Two identical rounded panels close the front corners of a benchtop coater's cabinet, which makes 80 a year. Measure outward from the cabinet's vertical centre line, and up from the bench.

The flat front and side walls have their outer faces 356 mm out. Each stops 280 from the centre, with a flange turned inward there. These flanges have 5.5 mm holes for M4 screws, 340 out, at heights 82, 189 and 296. The screws go in from inside the cabinet, with one hand.

Underneath is the base, top at 25, with R63 corners on edges 351 out. Above is the deck, underside at 353, with R71 corners on edges 359 out. A trim strip is taped round the outside from 44 to 69.

Apart from knocks and a wiping hand the panel is unloaded. It must be earthed through its screws.

Base and deck both have their corner arcs centred 288 from the middle (351 - 63 and 359 - 71). Walls 356 out therefore ask for R68 on the same centre, and the deck then overhangs by an even 3 mm right round the corner.

The panel is 1.5 mm DC01, 328 high, laser-cut, folded and rolled, which needs no tool of its own for 80 a year. Each end runs 8 mm straight past the arc, so after the fold some 5 mm of flat lines up with the flat wall beside it. Then a 25 mm flange turns inward and lies against the wall's own flange.

Each flange has three 5.4 mm holes for pressed-in M4 nuts, 16 from the outer face. Fixed nuts allow one-handed screwing from inside, and nothing shows outside. Serrated washers at the screws cut through the powder coat for the earth.

The model, in build123d:

```python
"""Corner panel. x and y point outward, z up. The origin lies 280 out from the cabinet's centre line along both x and y, and 189 above the bench, at the panel's mid-height."""

from build123d import *

CLINCH = {3: (4.2, 6.3, 1.5), 4: (5.4, 7.9, 2), 5: (6.4, 8.7, 2)}  # shank, body, height
HALF, WALL_Z0, WALL_Z1 = 356, 25, 353
WALL_H = WALL_Z1 - WALL_Z0
SHEET = 1.5
FLANGE = 25
SEAM, CORNER_R = 280, 68
SCREW_IN = 16  # outer face to the screws in the flanges
SEAM_SCREWS = (-107, 0, 107)
DOWN = (Align.CENTER, Align.CENTER, Align.MAX)
PX = (1, 0, 0)
NX = (-1, 0, 0)
PY = (0, 1, 0)
NY = (0, -1, 0)
PZ = (0, 0, 1)
CUT = Mode.SUBTRACT


def at(x, y, z, way=PZ, x_dir=None):
    """A place whose z axis points along way."""
    return Plane((x, y, z), x_dir=x_dir or (PY if way[0] else PX), z_dir=way).location


def outline(points, plane=Plane.XY):
    """A closed outline; a third number rounds that corner."""
    with BuildSketch(plane) as sketch:
        Polygon(*[p[:2] for p in points], align=None)
        for x, y, radius in (p for p in points if len(p) > 2):
            fillet(sketch.vertices().sort_by_distance((x, y, 0))[0], radius)
    return sketch.sketch


def folded(points, t, plane=Plane.XY):
    """The section of a bent sheet that lies left of the path. A third number is that bend's inside radius, else t."""
    path = [Vector(*p[:2]) for p in points]
    ways = [(b - a).normalized() for a, b in zip(path, path[1:])]
    near, far = [], []
    for point, p, a, b in zip(points, path, ways[:1] + ways, ways + ways[-1:]):
        q = p + Vector(-a.Y - b.Y, a.X + b.X) * (t / (1 + a.dot(b)))
        inside, turn = (point[2] if len(point) > 2 else t), a.cross(b).Z
        near.append((p.X, p.Y, inside + t * (turn > 0)) if abs(turn) > 1e-6 else (p.X, p.Y))
        far.append((q.X, q.Y, inside + t * (turn < 0)) if abs(turn) > 1e-6 else (q.X, q.Y))
    return outline(near + far[::-1], plane)


def drill(places, d, depth):
    """Holes that go in at each place, against its z axis."""
    with Locations(*places):
        Cylinder(d / 2, depth, align=DOWN, mode=CUT)


with BuildPart() as part:
    leg = HALF - SEAM
    extrude(folded([(leg - FLANGE, 0), (leg, 0), (leg, leg, CORNER_R - SHEET), (0, leg), (0, leg - FLANGE)], SHEET), WALL_H / 2, both=True)
    drill([p for z in SEAM_SCREWS for p in (at(leg - SCREW_IN, 0, z, NY), at(0, leg - SCREW_IN, z, NX))], CLINCH[4][0], SHEET)

result = part.part
```
